We buy castors with an M12 stem, 25 mm long, and they have to go into the open ends of aluminium rack legs. Design the piece between the two; at four to a rack we need 1,600 a year.

From the leg's end face: the leg has a round 22 mm bore, free for at least 60 mm, and is 28 mm across outside, measured over four ribs that run along it. Between the ribs it is 25 mm across, so the wall there is 1.5 mm. The castor's head is 44 mm across and tightens up against whatever closes the leg.

A loaded rack puts up to 1.1 kN on one leg, and 100 N sideways when it is pushed. The wheel trails 30 mm to the side of the stem. A robot also lifts the rack clear of the floor many times a day; the castor, about 0.3 kg, then hangs from this piece and must not work loose. Nobody should need to drill or weld the leg.

Gluing a plug into the bore avoids drilling and welding. I turn it from 6061 bar, the same metal family as the leg, and tap it M12 right through its 30 mm length, so the 25 mm stem engages fully. Medium threadlocker on the stem keeps it from unscrewing as the castor swivels, rattles and hangs.

A 3 mm flange, 28 mm across, lies against the leg's end. The 1.1 kN goes through this flange into the tube, so the glue needn't carry it. The glue has to hold the castor's 3 N when the rack is lifted, stop the plug turning while the stem is tightened, and keep it from rocking in the bore.

For that the body is 21.6 mm across, measured over the crests of a knurl that the glue keys into. It reaches 27 mm into the leg, which through the glue also supports it against the sideways push and the wheel's offset. The last 1.5 mm tapers down by half a millimetre on the radius, so the plug starts easily and doesn't scrape the glue off.

A press fit would not be safe. An extruded bore can come out 0.2 mm or so over its nominal 22 mm; a 22.08 mm body would then have 0.12 mm of play, and could drop out with the castor. A larger one won't do either: bores can come out as far under 22 mm, and a 22.28 mm body, made for a 22.2 mm bore, is 0.48 mm too big for one of 21.8 mm and could swell or split the 1.5 mm wall.

The 21.6 mm body goes into all of them, and leaves 0.1 to 0.3 mm on each side for a toughened two-part epoxy paste, which fills such gaps. The glued face is π x 21.6 x 25.5 = 1,730 mm2. At a cautious 5 N/mm2 it holds 8.7 kN, and 93 N m against turning; the stem is tightened to 30 N m.

The wheel's offset rocks the plug with 1.1 kN x 30 mm = 33 N m, and the sideways push, on a castor about 100 mm high, adds 10 N m. Even if the flange took none of these 43 N m, they would press the glue at the body's ends with about 6 x 43,000 / (21.6 x 25.5 x 25.5) = 18 N/mm2; set epoxy bears more than twice that in compression.

The bore is roughened with abrasive cloth, and bore and plug are degreased. The paste goes thinly into the bore and onto the body, clear of the thread, and the plug is pushed in until its flange meets the leg. The leg then stands on the flange for a day while the glue sets, before the castor is screwed in.

CAD program (build123d, mm):

```python
"""Castor plug. z = 0 is the flange's face against the castor's head; the leg's end face is at z = 3, and the body points up into the leg."""

from build123d import *

TUBE_D = 28
TUBE_BORE = 22
INSERT_L, INSERT_FLANGE = 30, 3
INSERT_D = TUBE_BORE - 0.4  # over the knurl's crests: bores scatter by 0.2 either way, and epoxy fills the gap
INSERT_OUTSIDE = [(INSERT_D / 2 - 0.5, INSERT_L), (INSERT_D / 2, INSERT_L - 1.5), (INSERT_D / 2, INSERT_FLANGE), (TUBE_D / 2, INSERT_FLANGE), (TUBE_D / 2, 0)]


def half_section(profile):
    """A turned piece's half section, from (radius, z) points."""
    with BuildSketch(Plane.XZ) as section:
        with BuildLine():
            Polyline(*profile, close=True)
        make_face()
    return section.sketch


with BuildPart() as plug:
    revolve(half_section([(6, INSERT_L), *INSERT_OUTSIDE, (6, 0)]))  # tapped M12, and knurled for the glue that holds it in the leg

result = plug.part
```
